At each end of a welding positioner's tilt axis, a housing on the outside of a 5 mm side plate holds a self-aligning ball bearing, 20 x 47 x 18 mm and sealed on both sides, which turns only 90 degrees, by hand, under up to 1.6 kN. Of the bearing's width 15 mm stands outside the plate, followed by a shim ring of 37 x 47 mm, about 1 mm thick, and the 28 mm inner ring has to be driven onto its trunnion from outside with the housing already in place. The other 3 mm stands in the plate's bore, which is 48 mm wide at the control box's end of the axis and 47 mm at the other. The plate has four 9 mm holes on a 64 mm circle, at 45 degrees, and ends 49 mm above the axis; on one side a control box hangs 31 mm outside the plate, with spacers 55 mm or more from the axis. Yearly need: 600, for a dry workshop with grinding dust.

A thick ring turned from S235 bar suits this job, because the bearing seat and the mounting face come out of one chucking and are therefore square to each other.

The 47 mm seat is 16.1 mm deep: 15 mm of bearing, 1 mm of shim and 0.1 mm of play. Its pressure is only 1,600 / (47 x 15) = 2.3 MPa. Behind it a 3.9 mm end wall with a 40 mm opening leaves a shoulder 3.5 mm wide for the shim, and lets a sleeve through to drive the inner ring home.

Four M8 threads run right through, so the screws enter from inside the plate and no heads stand out toward the control box. The 82 mm outside diameter leaves 5 mm of steel beyond the threads, and 4.5 mm remains between them and the seat. At 20 mm thick the housing clears the box by 11 mm.

The part in OpenSCAD (millimetres):

```openscad
// Tilt housing.

$fn = 192;
eps = 0.01;

function polar(r, angle) = [r * cos(angle), r * sin(angle)];

function bolt_circle(d, count, start = 0) =
    [for (i = [0 : count - 1]) polar(d / 2, start + i * 360 / count)];

PLATE_T = 5;
CAP_D = 82;
CAP_H = 20;
CAP_RELIEF = 40;  // lets a sleeve drive the inner ring onto the trunnion
CAP_SCREWS = bolt_circle(64, 4, 45);
CAP_SCREW_D = 8;
CAP_CHAMFER = 0.5;
BALL_OD = 47;
BALL_W = 18;
// from the plate's inner face to the bearing, which stands partly in the plate; the shim behind it takes up the end play
BALL_Z = 2;
BALL_SHIM = 1;
CAP_POCKET = BALL_Z + BALL_W + BALL_SHIM + 0.1 - PLATE_T;

// Holes right through the cap.
module holes(places, d) {
    for (place = places)
        translate([place[0], place[1], -eps])
            cylinder(d = d, h = CAP_H + 2 * eps);
}

// Turned body: the bearing pocket opens at the bottom, the relief bore at the top.
module cap_body() {
    c = CAP_CHAMFER;
    rotate_extrude()
        polygon([
            [CAP_RELIEF / 2, CAP_POCKET],
            [BALL_OD / 2, CAP_POCKET],
            [BALL_OD / 2, c],
            [BALL_OD / 2 + c, 0],
            [CAP_D / 2 - c, 0],
            [CAP_D / 2, c],
            [CAP_D / 2, CAP_H - c],
            [CAP_D / 2 - c, CAP_H],
            [CAP_RELIEF / 2, CAP_H]
        ]);
}

module cap() {
    difference() {
        cap_body();
        holes(CAP_SCREWS, CAP_SCREW_D);
    }
}

cap();
```
